This stem leads 1,250 A, and 31.5 kA for 4 s, from the fixed contact of a vacuum interrupter out through the end of its vessel, and backs the contact against 4.1 kN. Along its axis from the contact face, the contact's cup offers a 24 mm bore from 22 to 28 mm, the end cap and its shield have a 41 mm hole from 139 to 142 mm, and a flat copper terminal lies at 156 mm, whose M12 screw comes through on the axis and reaches 21 mm past that flat. All joints inside the vessel are brazed in one vacuum furnace run, and the vessel must stay tight for life; 2,400 stems a year are needed.

Oxygen-free copper conducts well and gives off next to no gas in the furnace or in the vacuum. The stem is round throughout, so it is turned from bar.

The body is 36 mm in diameter: 1,018 mm², 1.2 A/mm², and about 23 K of warming in the 4 s fault. A 23.9 mm spigot enters the cup and a 40.9 mm neck fills the cap's hole. Both leave 0.05 mm a side for braze. Beyond the cap a 48 mm head rests on it and gives the terminal a broad face.

Since the furnace leaves copper too soft to hold a thread, the head has a blind 18 mm hole, 26.5 mm deep, for a brazed-in steel nut. Where that hole runs into the 36 mm body, 763 mm² remain for 4.5 mm of length. That is the worst section, at 1.6 A/mm².

The model, in build123d:

```python
"""Fixed stem. Heights count from the contact faces."""

from math import acos, radians, sin, tan
from build123d import *

O = (0, 0)
DOWN = (0, 0, -1)
POINT = 0.3
RUN_OUT = 15  # the slope of a relief groove, in degrees
BRAZE = 0.1
UPPER_Z = 899
UPPER_FLAT = 21
CONTACT_Z = 722
CONTACT_T = 6
CUP_H = 22
STEM_D = 36
NECK_D = 41
CUP_FLOOR = 7
CUP_BORE = 24
REGISTER = 1
STEM_HEAD_D = 48
STEM_NUT_D = 18
STEM_NUT_L = 26
STEM_NUT_SUNK = 0.5
CERAMIC_L = 118
SHIELD_T = 1
CAP_H = 16
SEAL_FREE = 7
BOTTLE_HALF = SHIELD_T + CERAMIC_L + SEAL_FREE + CAP_H


def outline(*corners):
    """A face through corners (u, v), or (u, v, radius) where the corner is rounded."""
    if sum(a[0] * b[1] - b[0] * a[1] for a, b in zip(corners, corners[1:] + corners[:1])) < 0:
        corners = corners[::-1]
    runs = []
    for before, corner, after in zip(corners[-1:] + corners[:-1], corners, corners[1:] + corners[:1]):
        at = Vector(corner[:2])
        if len(corner) == 2:
            runs.append((at,))
            continue
        back, on = (Vector(before[:2]) - at).normalized(), (Vector(after[:2]) - at).normalized()
        half, radius = acos(back.dot(on)) / 2, corner[2]
        runs.append((at + back * radius / tan(half), at + (back + on).normalized() * (radius / sin(half) - radius), at + on * radius / tan(half)))
    edges = []
    for run, following in zip(runs, runs[1:] + runs[:1]):
        if len(run) == 3:
            edges.append(Edge.make_three_point_arc(*run))
        if (following[0] - run[-1]).length > 1e-6:
            edges.append(Edge.make_line(run[-1], following[0]))
    return Face(Wire(edges))


def turned(*profile, mode=Mode.ADD, on=Plane.XY):
    """Revolves a profile of (radius, height) about the plane's normal."""
    revolve(on * (Plane.XZ * outline(*profile)), Axis(on.origin, on.z_dir), mode=mode)


def undercut(r, z, way, stock):
    """A relief groove DIN 509 E 0.6 x 0.2, from the shoulder on z along a journal that still has its stock for grinding."""
    floor = r - stock - 0.2
    return [(floor, z, 0.6), (floor, z + way * 1.25), (r, z + way * (1.25 + (r - floor) / tan(radians(RUN_OUT))))]


def stepped(start, *steps, edge=0.5, on=Plane.XY, relieved=(), stock=0, unground=()):
    """A shaft along Z from start, in steps of (diameter, end), with both ends chamfered and an undercut at each relieved shoulder."""
    profile = []
    for (d, z), (following, _) in zip(steps, steps[1:]):
        left = 0 if z in unground else stock
        profile += undercut(d / 2, z, -1, left)[::-1] if z in relieved and d < following else [(d / 2, z)]
        profile += undercut(following / 2, z, 1, left) if z in relieved and d > following else [(following / 2, z)]
    first, last, end = steps[0][0] / 2, steps[-1][0] / 2, steps[-1][1]
    turned((0, start), (first - edge, start), (first, start + edge), *profile, (last, end - edge), (last - edge, end), (0, end), on=on)


def blind_hole(d, depth, along, place):
    """It ends in the drill's point."""
    turned(O, (d / 2, 0), (d / 2, depth), (0, depth + POINT * d), mode=Mode.SUBTRACT, on=Plane(place, z_dir=along))


back, top = CONTACT_T + CUP_H, UPPER_Z - UPPER_FLAT - CONTACT_Z
with BuildPart() as p:
    stepped(back - CUP_FLOOR + REGISTER, (CUP_BORE - BRAZE, back), (STEM_D, BOTTLE_HALF - 8), (NECK_D - BRAZE, BOTTLE_HALF), (STEM_HEAD_D, top))
    blind_hole(STEM_NUT_D, STEM_NUT_SUNK + STEM_NUT_L, DOWN, (0, 0, top))

result = p.part
```
